The electronics under the wing's centre need a removable cover that also lets cooling air in. It closes a flat seat on top of the drone's pod.

Measure from the seat's front edge, x aft, z up from the seat. The recess is 174 long and 76.6 wide, and the seat drops aft by 4.4° in flight. The opening beneath runs from x 17 to 158, 30 to each side, its ends tapered at 45°. M3 inserts, 5 long, are set flush at x 9 and 166 on the centre line.

The cover must continue the pod's crown, which lies about 8.5 above the seat in front, 12.5 in the middle and 9.5 behind, and falls away to the sides. Nothing may stand proud. Air passes at 19 m/s; suction is about 3 N. Dry days up to 35 °C. We need 60 a year.

A 3 N load asks for almost no strength, so shape decides. PLA is enough, printed on the flat underside, with the curved crown on top.

A raised intake would break the outline. I sink a scoop instead: between x 58 and 101 its floor falls from 11.5 to 6 mm above the seat while it widens from 10 to 26 mm. A throat 22 mm wide leads on down through the cover and opens into the pod between x 95 and 111, well inside the opening below. Its rear wall slopes at 45°, so it turns the air downward and prints without support.

The cover is 76 mm wide and leaves 0.3 mm to each side of the recess. Its two screw heads seat 5 mm above the underside, sunk below the crown. An M3 x 10 screw then fills the 5 mm insert.

CAD program (FreeCAD, mm):

```python
"""Avionics cover."""

import math
import FreeCAD as App
import Part
from FreeCAD import Vector

SLIP = 0.3
M3_CLEAR = 3.4
WING_Z = 140  # chord line
POD = [(-447, 10, 60, 80, 2, 2), (-439, 24, 49, 94, 2.1, 2.2), (-408, 42, 37, 118, 2.2, 2.5), (-353, 59, 25, 142, 2.3, 2.7), (-283, 71, 16, 160, 2.3, 2.7), (-193, 78, 11, 172, 2.3, 2.7),
       (-93, 79, 10, 178, 2.4, 2.7), (7, 77, 10, 179, 2.7, 2.7), (107, 71, 14, 175, 2.7, 2.7), (187, 58, 39, 164, 2.6, 2.6), (247, 44, 71, 154, 2.3, 2.3), (293, 26, 97, 149, 2, 2)]
POD_WAIST = 0.48
SEAMS = (-216, -3, 86, 171)
COVER_W, COVER_Z, COVER_TILT, COVER_SCREWS, COVER_SCREW_SEAT = 76, 170.5, 4.4, (9, 166), 5
SCOOP = [(58, 10, 11.5), (82, 15, 8.5), (101, 26, 6)]  # along the cover: place, width, floor


def even(rows, count):
    """Rows at even steps, on curves that pass through the given ones and never overshoot them."""
    steps = [math.hypot(b[0] - a[0], max(abs(v - u) for u, v in zip(a[1:4], b[1:4]))) for a, b in zip(rows, rows[1:])]
    rates = [[(v - u) / h for u, v in zip(a, b)] for a, b, h in zip(rows, rows[1:], steps)]
    slopes = [rates[0], *([2 * p * q / (p + q) if p * q > 0 else 0 for p, q in zip(a, b)] for a, b in zip(rates, rates[1:])), rates[-1]]
    out = []
    for i in range(count):
        s, k = i * sum(steps) / (count - 1), 0
        while k < len(steps) - 1 and s > steps[k]:
            s, k = s - steps[k], k + 1
        t, h = s / steps[k], steps[k]
        out.append([(1 + 2 * t) * (1 - t) ** 2 * a + t * (1 - t) ** 2 * h * p + t * t * (3 - 2 * t) * b + t * t * (t - 1) * h * q for a, b, p, q in zip(rows[k], rows[k + 1], slopes[k], slopes[k + 1])])
    return out


def spline(points, start, end):
    """A smooth cubic through points one unit of parameter apart, with the given end tangents."""
    n = len(points) - 1
    weights = [(3, 7, 2), *[(2, 8, 2)] * (n - 3), (2, 7, 3)]  # of three poles at each inner knot, in twelfths
    poles, ratios = [points[0] + start * (1 / 3)], [0]
    for (a, b, c), point in zip(weights, points[1:-1]):
        pivot = b - a * ratios[-1]
        poles.append((point * 12 - poles[-1] * a) * (1 / pivot))
        ratios.append(c / pivot)
    poles.append(points[-1] - end * (1 / 3))
    for k in range(n - 1, 0, -1):
        poles[k] = poles[k] - poles[k + 1] * ratios[k]
    curve = Part.BSplineCurve()
    curve.buildFromPolesMultsKnots([points[0], *poles, points[-1]], [4, *[1] * (n - 1), 4], [float(k) for k in range(n + 1)], False, 3)
    return curve.toShape()


def pod_section(x, half, belly, crown, above, below):
    """Two superellipses that meet at the waist."""
    waist, edges = belly + (crown - belly) * POD_WAIST, []
    for high, power in ((crown - waist, above), (belly - waist, below)):
        turns = [k * math.pi / 400 for k in range(401)]
        fine = [Vector(x, half * math.copysign(abs(math.cos(t)) ** (2 / power), math.cos(t)), waist + high * round(math.sin(t), 9) ** (2 / power)) for t in turns]
        run = [0]
        for a, b in zip(fine, fine[1:]):
            run.append(run[-1] + (b - a).Length)
        points, i = [fine[0]], 0
        for k in range(1, 12):
            s = run[-1] * k / 12
            while run[i + 1] <= s:
                i += 1
            points.append(fine[i] + (fine[i + 1] - fine[i]) * ((s - run[i]) / (run[i + 1] - run[i])))
        points.append(fine[-1])
        way = Vector(0, 0, math.copysign(run[-1] / 12, high))
        edges.append(spline(points, way, way * -1))
    return Part.Wire(edges)


def pod_body():
    return Part.makeLoft([pod_section(*row) for row in even(POD, 40)], True, False, False, 8)


COVER_AT = App.Placement(Vector(SEAMS[1], 0, COVER_Z), App.Rotation(Vector(0, 1, 0), COVER_TILT))
COVER_L = SEAMS[3] - SEAMS[1]

cover = pod_body().common(Part.makeBox(COVER_L - 2 * SLIP, COVER_W, 60, Vector(SEAMS[1] + SLIP, -COVER_W / 2, WING_Z)))
cover = cover.transformed(COVER_AT.inverse().toMatrix())
cover = cover.common(Part.makeBox(COVER_L + 100, COVER_W + 100, 100, Vector(-50, -COVER_W / 2 - 50, 0)))

sections = []
for x, width, floor in SCOOP:  # flush air scoop
    sections.append(Part.makePolygon([
        Vector(x, -width / 2, floor),
        Vector(x, width / 2, floor),
        Vector(x, width / 2, floor + 15),
        Vector(x, -width / 2, floor + 15),
        Vector(x, -width / 2, floor),
    ]))
cover = cover.cut(Part.makeLoft(sections, True, True))

x, width, floor = SCOOP[-1]
# its throat leads down into the pod
y = width / 2 - 2
throat = Part.makePolygon([Vector(x - 6, -y, 0), Vector(x + floor + 4, -y, 0), Vector(x, -y, floor + 4), Vector(x - 6, -y, floor + 4), Vector(x - 6, -y, 0)])
cover = cover.cut(Part.Face(throat).extrude(Vector(0, 2 * y, 0)))

for x in COVER_SCREWS:
    cover = cover.cut(Part.makeCylinder(M3_CLEAR / 2, 20, Vector(x, 0, COVER_SCREW_SEAT - 10)))
    cover = cover.cut(Part.makeCylinder(3.2, 20, Vector(x, 0, COVER_SCREW_SEAT)))

result = cover
Part.show(result)
```
